- Carries one motor of a quadcopter; 12,000 a year, also sold as a cheap crash spare.
- Datum: x along the arm from the rotor-square centre, mm.
- Clamped between two flat plates out to x 69. M3 screws pass at (21.6, 0), (57, 0) and (38.2, 9.9); on two of the four arms the last is at y -9.9.
- Neighbouring arms stand at 90°, so the root keeps inside its own ±45°.
- Motor axis at x 220: foot 26 across, four M3 on a 19 circle at 45° to the arm. A screw with a 7.8 washer in the motor's middle must come out from below.
- A lead duct 12 wide lies on top from x 70 to 189.
- Thrust: 41 N upward at the motor. The motor bell, 37.1 across, should not take the first knock.
- Light, and no screen to nearby antennas.

Price, mass and the antennas point to phenolic laminate. A flat outline can be routed, and turning the arm over moves the off-centre hole to the other side, so one part serves all four places.

The beam is 15 × 7 mm. At the screw hole at x 57, 41 × 163 / (11.8 × 7² / 6) gives 69 MPa, against roughly 100 MPa. Deflection is the weak point: about 14 mm at full thrust with E at 8 GPa, which needs a flight test.

The root is mitred to leave about 0.4 mm between neighbours. The motor pad widens to 26.6 mm for the motor's foot. Its 8 mm centre hole passes the washer and a key. The tip runs 25.5 mm beyond the axis, 7 mm past the bell, so it takes a knock at that height before the bell does. It has a 2.2 mm hole.

The part in FreeCAD (millimetres):

```python
"""Arm."""

import math
import FreeCAD as App
import Part
from FreeCAD import Vector

WHEELBASE = 440
MOTOR_R = WHEELBASE / 2
ARM_T = 7
M3_CLEAR = 3.2
MID_POST = (34, 20)
STACK_PITCH = 30.5
ARM_HALF, ARM_ROOT, ARM_FLARE, CROTCH, ROOT_GAP = 7.5, 13, 56, 28, 0.3
ARM_SCREW_R = 57
ARM_TIP = [(-13, ARM_HALF), (-9, 11.5), (-4, 13.3), (3.5, 13.3), (7.5, 11.3), (16.5, 11), (20.5, 7), (25.5, 3.2)]  # from the motor's axis
TIP_HOLE_AT, TIP_HOLE_D, SHAFT_HOLE_D = 21.5, 2.2, 8
MOTOR_PCD = 19


def on_arm(angle, along, across=0.0):
    """The point (along, across), turned about the origin by this angle in degrees."""
    c, s = math.cos(math.radians(angle)), math.sin(math.radians(angle))
    return (along * c - across * s, along * s + across * c)


def whole(half):
    """A closed outline from its half on +y."""
    return [*((x, -y) for x, y in half), *reversed(half)]


MOTOR_SCREW_POINTS = [on_arm(45 + 90 * k, MOTOR_PCD / 2) for k in range(4)]


def outline(points, radius):
    """A polygon, with its corners rounded."""
    corners = [Vector(x, y, 0) for x, y in points]
    arcs = []
    for i, corner in enumerate(corners):
        to_last = (corners[i - 1] - corner).normalize()
        to_next = (corners[(i + 1) % len(corners)] - corner).normalize()
        half_angle = to_last.getAngle(to_next) / 2
        setback = radius / math.tan(half_angle)
        inward = (to_last + to_next).normalize()
        middle = corner + inward * (radius / math.sin(half_angle) - radius)
        arcs.append((corner + to_last * setback, middle, corner + to_next * setback))
    edges = []
    for i, (start, middle, end) in enumerate(arcs):
        edges.append(Part.LineSegment(arcs[i - 1][2], start).toShape())
        edges.append(Part.Arc(start, middle, end).toShape())
    return Part.Face(Part.Wire(edges))


def hole(x, y, diameter):
    """A cutter right through the arm."""
    return Part.makeCylinder(diameter / 2, ARM_T + 2, Vector(x, y, -1))


crotch = CROTCH / math.sqrt(2)
half = [(ARM_ROOT, ARM_ROOT - ROOT_GAP), (crotch, crotch - ROOT_GAP), (ARM_FLARE, ARM_HALF), *((MOTOR_R + u, v) for u, v in ARM_TIP)]  # the root is mitred to clear its neighbours
arm = outline(whole(half), 2).extrude(Vector(0, 0, ARM_T))

screws = [(STACK_PITCH / math.sqrt(2), 0), on_arm(-45, *MID_POST), (ARM_SCREW_R, 0), *((MOTOR_R + u, v) for u, v in MOTOR_SCREW_POINTS)]
holes = [hole(x, y, M3_CLEAR) for x, y in screws]
holes.append(hole(MOTOR_R, 0, SHAFT_HOLE_D))
holes.append(hole(MOTOR_R + TIP_HOLE_AT, 0, TIP_HOLE_D))

result = arm.cut(holes)
Part.show(result)
```
